Ten thousand a year: the piston that turns a pinion in an air-driven table. Datum: cylinder axis, and the pinion's plane at mid-stroke.

The cylinder is 21 mm across and 101 mm long, closed at both ends. Stroke is 29.2 mm, pressure up to 10 bar from either end, air sometimes wet. The pinion has 22 teeth of module 0.8, 20 degrees, 12 mm wide, its axis 16.5 mm away. Its room opens the cylinder wall for 10.7 mm each side of the plane; seals and guide rings mustn't run over that edge.

Each end takes a U-cup for 21 x 15 x 2.2 mm and a split guide ring, 20.8 x 18.9 x 2.8. A magnet, 8 x 10 x 4 mm with its poles 8 mm apart along the stroke, must work switches on the side away from the pinion.

A full-load stop puts 710 N through the teeth and 880 N on one end face, 3.5 mm off-centre.

Wet air rules out plain steel, and the teeth need hardness, so I use 420 stainless: it can be induction hardened at the rack. The piston is turned from bar to 20.5 mm, then milled and toothed.

The guide rings sit 27 mm from the middle. After half a stroke of 14.6 mm their inner edge is still 11.0 mm from the pinion's plane, just clear of the window. The seals follow at 32 mm, and the ends at 35 mm. The 70 mm length plus 29.2 mm of stroke fits the 101 mm cylinder.

Teeth are cut into a 49 mm flat, with 18 gaps. Its width at the tooth tips is 11.5 mm, nearly the pinion's own.

This steel is magnetic and would short the magnet's poles, so the back is cut away over 24 mm, down to 5 mm from the axis. The magnet is glued in a seat only 0.5 mm deep, with relieved corners.

The model, in build123d:

```python
"""Rack piston. Along x, teeth toward +y; it works either way round."""

from math import pi, radians, tan
from build123d import *

LEAD_IN = 0.5
BORE_Y = 16.5
MODULE, TEETH, PRESSURE_ANGLE, BACKLASH = 0.8, 22, 20, 0.04
PITCH_R, TOOTH_PITCH = MODULE * TEETH / 2, pi * MODULE
RACK_GAPS = 18
PISTON_D, PISTON_L, RACK_FLAT_L = 20.5, 70, 49
RACK_PITCH_Y = BORE_Y - PITCH_R
SEAL_X, SEAL_GROOVE_D, SEAL_GROOVE_W = 32, 15, 2.6  # for pneumatic U-cups, their lips toward the chambers
WEAR_X = 27
WEAR_ID = 18.9
WEAR_GROOVE_W = 3
MAGNET_L = 8
MAGNET_W = 10
MAGNET_FLAT_L, MAGNET_FLAT_Y = 24, 5  # the piston's back is cut away, so that its steel doesn't short the poles
MAGNET_SEAT_DEPTH, MAGNET_PLAY, MAGNET_RELIEF_D = 0.5, 0.2, 3
MAGNET_SEAT_L, MAGNET_SEAT_W = MAGNET_L + MAGNET_PLAY, MAGNET_W + MAGNET_PLAY
CENTRE_HOLE_D, CENTRE_HOLE_ANGLE = 3, 60
HANGING = (Align.CENTER, Align.CENTER, Align.MAX)

tip_y, root_y = RACK_PITCH_Y + MODULE, RACK_PITCH_Y - 1.25 * MODULE
gap_mouth = TOOTH_PITCH / 2 + BACKLASH + 2 * MODULE * tan(radians(PRESSURE_ANGLE))
with BuildPart() as piston:
    with BuildSketch() as section:
        Rectangle(PISTON_L, PISTON_D / 2, align=(Align.CENTER, Align.MIN))
        chamfer(section.vertices().group_by(Axis.Y)[-1], LEAD_IN)
        for x, root_d, width in ((SEAL_X, SEAL_GROOVE_D, SEAL_GROOVE_W), (WEAR_X, WEAR_ID, WEAR_GROOVE_W)):
            with Locations((-x, root_d / 2), (x, root_d / 2)):
                Rectangle(width, PISTON_D, align=(Align.CENTER, Align.MIN), mode=Mode.SUBTRACT)
    revolve(axis=Axis.X)
    with BuildSketch(), Locations((0, tip_y)):
        Rectangle(RACK_FLAT_L, PISTON_D, align=(Align.CENTER, Align.MIN))
        with GridLocations(TOOTH_PITCH, 0, RACK_GAPS, 1):
            Trapezoid(gap_mouth, tip_y - root_y, 90 - PRESSURE_ANGLE, rotation=180, align=(Align.CENTER, Align.MIN))
    extrude(amount=PISTON_D / 2, both=True, mode=Mode.SUBTRACT)
    with BuildSketch(Plane.XZ.offset(MAGNET_FLAT_Y)):
        Rectangle(MAGNET_FLAT_L, PISTON_D)
    extrude(amount=PISTON_D / 2, mode=Mode.SUBTRACT)
    with BuildSketch(Plane.XZ.offset(MAGNET_FLAT_Y)):
        Rectangle(MAGNET_SEAT_L, MAGNET_SEAT_W)
        with GridLocations(MAGNET_SEAT_L - MAGNET_RELIEF_D, MAGNET_SEAT_W, 2, 2):
            Circle(MAGNET_RELIEF_D / 2)
    extrude(amount=-MAGNET_SEAT_DEPTH, mode=Mode.SUBTRACT)
    with Locations(Plane.YZ.offset(PISTON_L / 2)):
        Cone(0, CENTRE_HOLE_D / 2, CENTRE_HOLE_D / 2 / tan(radians(CENTRE_HOLE_ANGLE / 2)), align=HANGING, mode=Mode.SUBTRACT)

result = piston.part
```
